Two upright battery cells, 18.4 mm in diameter, lie in saddles behind a circuit board in a small household device, and must neither rattle nor press hard on the board. Something has to fill the gap at two heights on each cell, four places in all. From the board's back face, a cell's axis is 14.2 mm away, so the gap is 5 mm at its narrowest; each filler is centred 1.5 mm outboard of that axis, and the board ends 5.7 mm further out. The device is moved and knocked only occasionally, and sits at up to 50 °C. That makes 200,000 fillers a year.

The filler must push gently and accept the cells' tolerance, so a block of soft foam does it. It is cut from self-adhesive sheet on a steel-rule die and stuck to the board before assembly.

The foam is 6 mm thick and is squeezed to 5 mm at the cell's crest. That 1 mm gives the preload against the saddle and takes up variation in cell diameter.

The pad is 8 mm wide and 10 mm high. The cell curves away from it, so it touches over about 6.7 mm of the width, and its outer edge stays 1.7 mm inside the board's. The corners are rounded to 1 mm.

The model, in CadQuery:

```python
"""Cell pad."""

import cadquery as cq

PAD = (8, 10, 6)  # 6 thick, squeezed to 5 between board and cells, two on each cell

result = (
    cq.Workplane("XY")
    .rect(PAD[0], PAD[1])
    .extrude(PAD[2])
    .edges("|Z")
    .fillet(1)
)
```
